- Closes the gear train of a small steering servo, holds the upper ends of its axes and carries the servo in the car.
- Datum: middle of the 41 x 20 mm case, z = 0 on the lower case's top face, x toward the output.
- Below: the gear deck, a plate 39.38 x 18.38 mm, z 0 to 1.2, its corners cut out 2.4 mm square round the screws, to be centred and clamped. The motor's tower on it, 17.4 mm across at (-9.65, 0), reaches z = 6.2. Four 2 mm thread-forming screws at (±18.4, ±7.9) reach z = 7.3.
- Output at (11, 0): bearing 10 mm across, z 12.5 to 15.0, 75 N sideways; a 6 mm shaft passes out. Its wheel, 16.1 mm across, turns at z 2.8 to 6.6.
- Pins of 1.49 mm at (1.53, 2.54) and (-4.39, 3.48), tips at z = 14.6, up to 65 N each. Their gears, up to 9.7 mm across, end at z = 11.9 and 13.0. Wheel 1, the top one on the second pin, starts at z = 12.2.
- Motor pinion, 4.1 mm across, at (-9.65, 0), up to z = 13.0.
- Label, 9.3 x 13.6 mm and 0.2 mm thick, sunk into the roof over the motor.
- Car: four open 5 mm holes on 49 x 10 mm, mounting face at z = 5.8. A 44 N side pull acts at z = 18.2.
- Gear centres bear less than 0.05 mm of error.
- 20,000 a year.

One piece has to be shell, bearing housing and mounting, so it is moulded in glass-filled nylon with 1.2 mm walls and 0.5 degrees of draft. Moulding alone scatters by about 0.1 mm, too much for the gears. The 39.4 x 18.4 mm rebate, the bearing pocket and both pin seats are therefore milled in one set-up.

The pocket is 9.95 mm for a press fit, under a lip with a 6.4 mm hole. The pin seats end at z = 14.9, above the 14.6 mm roof, so each has a boss 3.1 mm across that leaves 0.8 mm over it. The roof falls toward its ends; a raised pad gives the motor pinion headroom.

The ears are 2.2 mm thick. The side pull acts 12.4 mm above the mounting face, which puts 27 N on each hole across the 10 mm spacing. At a 4 mm lever that is about 15 MPa at the root. The skirt starts at z = 0.1, so the screws clamp the plate and not the skirt.

The model, in build123d:

```python
"""Top cover. Here z = 0 is the underside of the servo, 11.6 mm below the brief's datum; x and y are the brief's."""

import math
from collections import namedtuple
from build123d import *

LENGTH, WIDTH, HEIGHT, CORNER_R = 41, 20, 26.4, 1.2
BASE_H, BAND_H = 2.6, 9  # bottom cover, aluminium middle case
SEAM = BASE_H + BAND_H
WALL, DRAFT, INSIDE_R = 1.2, 0.5, 0.4
SCREW_X, SCREW_Y = 18.4, 7.9
SCREW_HOLE, SCREW_PILOT, PILOT_TOP = 2.2, 1.7, 23.4
CORNERS = [(sx * SCREW_X, sy * SCREW_Y) for sx in (-1, 1) for sy in (-1, 1)]
ROOF, ROOF_END, ROOF_FLAT, ROOF_BLEND, ROOF_EDGE_R = 26.2, 24.35, 8.8, 40, 0.6
PAD_X, PAD_L, PAD_W, PAD_R = -11.45, 12.4, 16.6, 0.9  # raised frame of the label
PAD_BLEND, COLLAR_BLEND, SOFT_R = 0.4, 1, 0.15  # blends into the roof; edges of pad, ears, ribs and bosses
RECESS_L, RECESS_W, RECESS_DEPTH = 9.8, 14.2, 0.4
BOSS_D, BOSS_TOP = 3.1, 27.3
COLLAR_D, COLLAR_TOP, COLLAR_STEP, COLLAR_STEP_D, COLLAR_FOOT_D, COLLAR_HOLE = 10.3, 27.6, 27.2, 11.3, 14.4, 6.4
EAR_SPAN, EAR_W, EAR_Z, EAR_T, EAR_R, EAR_ROOT_R = 54.3, 18.4, 17.4, 2.2, 0.7, 0.5
MOUNT_X, MOUNT_Y, MOUNT_D, MOUNT_SLOT = 24.5, 5, 5, 3.6  # standard servo mounting, four holes on 49 x 10
RIB_END, RIB_W, RIB_H = 24.8, 1.7, 0.8
SKIRT = 0.8
REBATE_R = 1.6
REBATE_LEAD = 0.2
POST_R = 2
REBATE_L, REBATE_W = LENGTH - 2 * SKIRT, WIDTH - 2 * SKIRT
NIP = 0.1  # the skirt stops short of the aluminium, so that the screws clamp the deck under posts and ledge
RIM = SEAM + NIP
CEILING = ROOF - WALL
THRUST_D = 4
SEAT_TOP = 26.5
Mesh = namedtuple("Mesh", "module pinion wheel shift backlash")
MESHES = [Mesh(0.3, 11, 31, 0.4, 0.08), *[Mesh(0.3, 11, 29, 0.4, backlash) for backlash in (0.06, 0.04, 0.035)], Mesh(0.4, 10, 39, 0.4, 0.035)]
CENTRES = [m.module * (m.pinion + m.wheel) / 2 for m in MESHES]
Stage = namedtuple("Stage", "z free width stub bore")
STAGES = {1: Stage(22.2, 1.6, 0.8, 3.5, 1.53), 2: Stage(20.6, 1.9, 1, 3.5, 1.53), 3: Stage(18.4, 2.5, 1.3, 3.5, 1.53), 4: Stage(14, 4.6, 2, 4.2, 1.52)}
END_PLAY = 0.12  # of each stack of gears and of the output
AXLE_SEAT_D = 1.5


def step(start, distance, angle):
    return start[0] + distance * math.cos(math.radians(angle)), start[1] + distance * math.sin(math.radians(angle))


OUTPUT = (11, 0)
INNER = step(OUTPUT, CENTRES[4], 165)
OUTER = step(INNER, CENTRES[1], 171)
MOTOR = (OUTER[0] - math.sqrt(CENTRES[0] ** 2 - OUTER[1] ** 2), 0)
Bearing = namedtuple("Bearing", "bore race outside width z")
UPPER = Bearing(6, 8, 10, 2.5, 24.1)
UPPER_SEAT_D = UPPER.outside - 0.05
MOTOR_Z = 16.8
DECK_T = 1.2
TOWER_T = 1
TOWER_WALL = 0.8
TOWER_BORE = 15.7
DECK_TOP, TOWER_TOP, TOWER_R = SEAM + DECK_T, MOTOR_Z + TOWER_T, TOWER_BORE / 2 + TOWER_WALL + 0.07
MIN = (Align.CENTER, Align.CENTER, Align.MIN)
MAX = (Align.CENTER, Align.CENTER, Align.MAX)


def level(z):
    return Plane.XY.offset(z)


def roof_section(drop):
    """The side view of the roof, lowered by drop: flat in the middle, falling to both ends."""
    end = LENGTH / 2 + 1
    low = ROOF - (ROOF - ROOF_END) * (end - ROOF_FLAT) / (LENGTH / 2 - ROOF_FLAT) - drop
    with BuildSketch(Plane.XZ) as section:
        Polygon((-end, SEAM), (end, SEAM), (end, low), (ROOF_FLAT, ROOF - drop), (-ROOF_FLAT, ROOF - drop), (-end, low), align=None)
        fillet(section.vertices().group_by(Axis.Y)[-1], ROOF_BLEND)
    return section.sketch


def corner_squares(radius):
    """Four rounded squares that fill the corners of the case up to radius from the screws."""
    with BuildSketch() as squares:
        with Locations(*[(x + math.copysign(3, x), y + math.copysign(3, y)) for x, y in CORNERS]):
            RectangleRounded(2 * radius + 6, 2 * radius + 6, radius)
    return squares.sketch


def wall_corners(hollow):
    """The upright edges of a hollow, where the screw posts meet the walls."""
    upright = hollow.edges().filter_by(lambda e: e.bounding_box().size.Z > 1)
    return upright.filter_by(lambda e: abs(e.center().X) > LENGTH / 2 - WALL - 0.2 or abs(e.center().Y) > WIDTH / 2 - WALL - 0.2)


def rim(body, eaves):
    """The edges between a roof and its walls."""
    high = body.edges().filter_by(lambda e: e.bounding_box().min.Z > eaves - 1)
    return high.filter_by(lambda e: abs(e.center().Y) > 1 or abs(e.center().X) > SCREW_X)


def gear_room():
    """What is hollow in the top cover."""
    with BuildPart() as room:
        with BuildSketch(level(SEAM)):
            Rectangle(LENGTH - 2 * WALL, WIDTH - 2 * WALL)
            add(corner_squares(POST_R), mode=Mode.SUBTRACT)
        extrude(amount=HEIGHT - SEAM, taper=DRAFT)
        fillet(wall_corners(room), INSIDE_R + 0.2)
        extrude(roof_section(WALL), WIDTH, both=True, mode=Mode.INTERSECT)
        fillet(rim(room, ROOF_END - WALL), INSIDE_R)
        with BuildSketch(level(CEILING - 2)):  # headroom for the motor pinion, under the label
            with Locations((PAD_X, 0)):
                RectangleRounded(RECESS_L, RECESS_W, 0.5)
        extrude(amount=2, taper=DRAFT)
        with BuildSketch(level(SEAM)):  # rebate that locates the deck and holds it down
            RectangleRounded(REBATE_L, REBATE_W, REBATE_R)
        extrude(amount=DECK_T)
        with BuildSketch(level(RIM)):  # its lead-in
            RectangleRounded(REBATE_L + 2 * REBATE_LEAD, REBATE_W + 2 * REBATE_LEAD, REBATE_R + REBATE_LEAD)
        extrude(amount=3 * REBATE_LEAD, taper=30)
        with Locations((*MOTOR, SEAM)):  # the walls are eased round the motor's tower
            Cone(TOWER_R + 0.25, TOWER_R + 0.2, TOWER_TOP + 0.3 - SEAM, align=MIN)
        with Locations((*OUTPUT, UPPER.z)):  # housing of the upper bearing
            Cylinder(UPPER.outside / 2 + 1, 3, align=MIN, mode=Mode.SUBTRACT)
        with Locations((*OUTER, stage_top(1) + END_PLAY)):  # thrust pad over gear 1
            Cylinder(THRUST_D / 2, 1, align=MIN, mode=Mode.SUBTRACT)
        with BuildSketch(level(stage_top(2) + END_PLAY)):  # thrust pad over gear 2, cut back to pass wheel 1
            with Locations(INNER):
                Circle(THRUST_D / 2)
            with Locations(OUTER):
                Circle(CENTRES[1] - 0.4, mode=Mode.SUBTRACT)
        extrude(amount=2, mode=Mode.SUBTRACT)
    return room.part


def stage_top(number):
    stage = STAGES[number]
    return stage.z + stage.free + stage.width


ear_top, lean = EAR_Z + EAR_T, math.tan(math.radians(DRAFT))
with BuildPart() as ear:
    with BuildSketch(level(EAR_Z)) as plan:
        with Locations((LENGTH / 2 - 1, 0)):
            Rectangle((EAR_SPAN - LENGTH) / 2 + 1, EAR_W, align=(Align.MIN, Align.CENTER))
        fillet(plan.vertices().group_by(Axis.X)[-1], EAR_R)
    extrude(amount=EAR_T, taper=DRAFT)
    with Locations((MOUNT_X, MOUNT_Y, EAR_Z), (MOUNT_X, -MOUNT_Y, EAR_Z)):  # holes, open toward the tip
        Cone(MOUNT_D / 2, MOUNT_D / 2 + EAR_T * lean, EAR_T, align=MIN, mode=Mode.SUBTRACT)
        Box(MOUNT_D, MOUNT_SLOT, EAR_T, align=(Align.MIN, Align.CENTER, Align.MIN), mode=Mode.SUBTRACT)
    tips = ear.edges().filter_by(lambda e: e.center().X > EAR_SPAN / 2 - 0.1 and e.bounding_box().size.Z > EAR_T / 2)
    fillet(tips.filter_by(lambda e: abs(e.center().Y) < MOUNT_Y + MOUNT_SLOT / 2 + 0.1), 0.3)
    throats = ear.edges().filter_by(lambda e: MOUNT_X < e.center().X < MOUNT_X + MOUNT_D / 2 - 0.5 and e.bounding_box().size.Z > EAR_T / 2)
    fillet(throats, 0.6)
    fillet(ear.edges().group_by(Axis.Z)[-1].filter_by(lambda e: e.center().X > LENGTH / 2), SOFT_R)
    with BuildSketch(level(ear_top)):  # rib between the holes
        SlotCenterToCenter(2 * RIB_END - RIB_W, RIB_W)
        with Locations((LENGTH / 2 - 1, 0)):
            Rectangle(LENGTH, WIDTH, align=(Align.MIN, Align.CENTER), mode=Mode.INTERSECT)
    extrude(amount=RIB_H, taper=2)
    fillet(ear.edges().group_by(Axis.Z)[-1].filter_by(lambda e: e.center().X > LENGTH / 2), SOFT_R)
    root = LENGTH / 2 - (ear_top - RIM) * lean
    with BuildSketch(Plane.XZ):  # blend at the root
        with BuildLine():
            toe, heel = (root + EAR_ROOT_R, ear_top), (root - 0.01, ear_top + EAR_ROOT_R)
            Polyline(toe, (root - 0.5, ear_top), (root - 0.5, heel[1]), heel)
            RadiusArc(toe, heel, EAR_ROOT_R + 0.02)
        make_face()
    extrude(amount=EAR_W / 2 - 0.2, both=True)
    with BuildSketch(Plane.XZ):  # the wall under the ear has its draft toward the core
        Polygon((LENGTH / 2 - 0.5, RIM), (LENGTH / 2, RIM), (LENGTH / 2 + (EAR_Z - RIM) * lean, EAR_Z), (LENGTH / 2 - 0.5, EAR_Z), align=None)
    extrude(amount=WIDTH / 2 - CORNER_R, both=True)
with BuildPart() as boss:
    Cone(BOSS_D / 2 + 0.03, BOSS_D / 2, BOSS_TOP - CEILING - 0.5, align=MAX)
    fillet(boss.edges().group_by(Axis.Z)[-1], SOFT_R)
with BuildPart() as cover:
    with BuildSketch(level(RIM)):
        RectangleRounded(LENGTH, WIDTH, CORNER_R)
    extrude(amount=HEIGHT - RIM, taper=DRAFT)
    extrude(roof_section(0), WIDTH, both=True, mode=Mode.INTERSECT)
    fillet(rim(cover, ROOF_END), ROOF_EDGE_R)
    with BuildSketch(level(ROOF_END)):  # label pad, blended into the roof and then cut to height
        with Locations((PAD_X, 0)):
            RectangleRounded(PAD_L + 0.4, PAD_W + 0.4, PAD_R + 0.2)
    extrude(amount=COLLAR_TOP - ROOF_END, taper=6)
    fillet(cover.edges(Select.NEW), PAD_BLEND)
    split(bisect_by=level(HEIGHT), keep=Keep.BOTTOM)
    fillet(cover.edges().group_by(Axis.Z)[-1], SOFT_R)
    with BuildSketch(Plane.XZ.moved(Location(OUTPUT))):  # stepped collar, flaring into the roof
        with BuildLine():
            foot, shoulder = (COLLAR_FOOT_D / 2, ROOF_END), (COLLAR_STEP_D / 2 + 0.15, COLLAR_STEP - 0.5)
            crown, tread = COLLAR_D / 2, (COLLAR_STEP_D / 2 - 0.35, COLLAR_STEP)
            Polyline(foot, (0, ROOF_END), (0, COLLAR_TOP), (crown - 0.1, COLLAR_TOP), (crown, COLLAR_TOP - 0.1), (crown + 0.02, COLLAR_STEP), tread)
            RadiusArc(tread, shoulder, 0.55)
            RadiusArc(shoulder, foot, -4)
        make_face()
    revolve(axis=Axis((*OUTPUT, 0), (0, 0, 1)))
    fillet(cover.edges(Select.NEW), COLLAR_BLEND)
    with BuildSketch(level(HEIGHT - RECESS_DEPTH)):
        with Locations((PAD_X, 0)):
            RectangleRounded(RECESS_L, RECESS_W, 0.4)
    extrude(amount=RECESS_DEPTH, mode=Mode.SUBTRACT)
    with Locations((*INNER, BOSS_TOP), (*OUTER, BOSS_TOP)):  # bosses over the axles
        add(boss.part)
    add(ear.part)
    add(ear.part.rotate(Axis.Z, 180))
    add(gear_room(), mode=Mode.SUBTRACT)
    with BuildSketch(Plane.XZ.moved(Location(OUTPUT))):  # bearing pocket, relief over the inner ring, spline hole
        seat, top = UPPER_SEAT_D / 2, UPPER.z + UPPER.width
        Polygon((0, UPPER.z - 1), (seat + 0.35, UPPER.z - 1), (seat + 0.3, UPPER.z), (seat, UPPER.z + 0.3), (seat, top),
                (UPPER.race / 2 + 0.3, top), (UPPER.race / 2 + 0.2, top + 0.2),
                (COLLAR_HOLE / 2, top + 0.2), (COLLAR_HOLE / 2, COLLAR_TOP), (0, COLLAR_TOP), align=None)
    revolve(axis=Axis((*OUTPUT, 0), (0, 0, 1)), mode=Mode.SUBTRACT)
    with Locations((*INNER, SEAT_TOP), (*OUTER, SEAT_TOP)):
        Cylinder(AXLE_SEAT_D / 2, 3, align=MAX, mode=Mode.SUBTRACT)
    with Locations((*INNER, stage_top(2) + END_PLAY), (*OUTER, stage_top(1) + END_PLAY)):  # lead-ins
        Cone(AXLE_SEAT_D / 2 + 0.15, AXLE_SEAT_D / 2, 0.3, align=MIN, mode=Mode.SUBTRACT)
    with Locations(*[(x, y, DECK_TOP) for x, y in CORNERS]):  # pilots of the case screws
        Cone(SCREW_PILOT / 2 + 0.03, SCREW_PILOT / 2 - 0.15, PILOT_TOP - DECK_TOP, align=MIN, mode=Mode.SUBTRACT)
        Cone(SCREW_HOLE / 2, SCREW_PILOT / 2, 0.4, align=MIN, mode=Mode.SUBTRACT)

result = cover.part
```
